Two posts under a lifting plate keep it from moving sideways while separate links raise it by 60 mm. One post is wanted here, in a quantity of 600 a year.

Depths are below the plate's underside, with the plate down.
- The plate has a pocket 3 deep and 16 wide for the post, at least 20 long, with a clearance hole for an M10 screw from above.
- The post slides in two fixed PTFE-lined bushes of 20 bore, at 7 to 32 and at 47 to 72.
- A fixed step at 73 ends the lift. A rubber ring 6 thick, carried round the post's lower end on a washer with an M10 screw, must meet it after 60 of travel.
- That lower screw is tightened when the post's upper end can't be held.
- Side load at the plate: 650 N, possibly on one post alone.

The stop fixes the length. The post's lower end must lie at 73 + 60 + 6 = 139, and the pocket adds 3, so it is 142 long. With the plate raised, the end is still 7 below the lower bush.

Hardened shafting suits the lined bushes; it is ground to 19.95 to run in their 20 bore. Raised, the plate stands 67 above the upper bush. 650 N there gives 44 N m and 56 MPa, even if one post takes everything.

Two flats, 15.95 apart, fit the 16 mm pocket and stop the post from turning while its lower screw is tightened. They are 4 high for a 3 mm pocket, so the round part never fouls the pocket's edge. Each end has an M10 thread 20 deep and a 0.5 chamfer, which leads the post into the bushes.

CAD program (CadQuery, mm):

```python
"""Guide post. z = 0 is its lower end and z points up; the plate's underside is at z = 139."""

import cadquery as cq

RUN = 0.05
POST_D = 20
POST_L = 142
POST_FLATS = (16, 4)
PITCH = {3: 0.5, 4: 0.7, 5: 0.8, 6: 1, 8: 1.25, 10: 1.5, 12: 1.75, 16: 2}
LEAD_IN = 0.5
END_THREAD = (10, 20)
SIDES = (1, -1)  # the flats lie at +y and -y


def tap_holes(plane, points, d, depth):
    """Blind threads under a plane, with the tap drill's run-out."""
    return plane.pushPoints(points).cboreHole(d - PITCH[d], d, depth, depth + 2 * PITCH[d])


post = (
    cq.Workplane("XY")
    .circle((POST_D - RUN) / 2)
    .extrude(POST_L)
    .edges("%CIRCLE")
    .chamfer(LEAD_IN)
    .faces(">Z")
    .workplane()
    .pushPoints([(0, side * (POST_FLATS[0] - RUN + POST_D) / 2) for side in SIDES])
    .rect(POST_D, POST_D)
    .cutBlind(-POST_FLATS[1])
)
for end in (">Z", "<Z"):
    post = tap_holes(post.faces(end).workplane(origin=(0, 0, 0)), [(0, 0)], *END_THREAD)

result = post
```
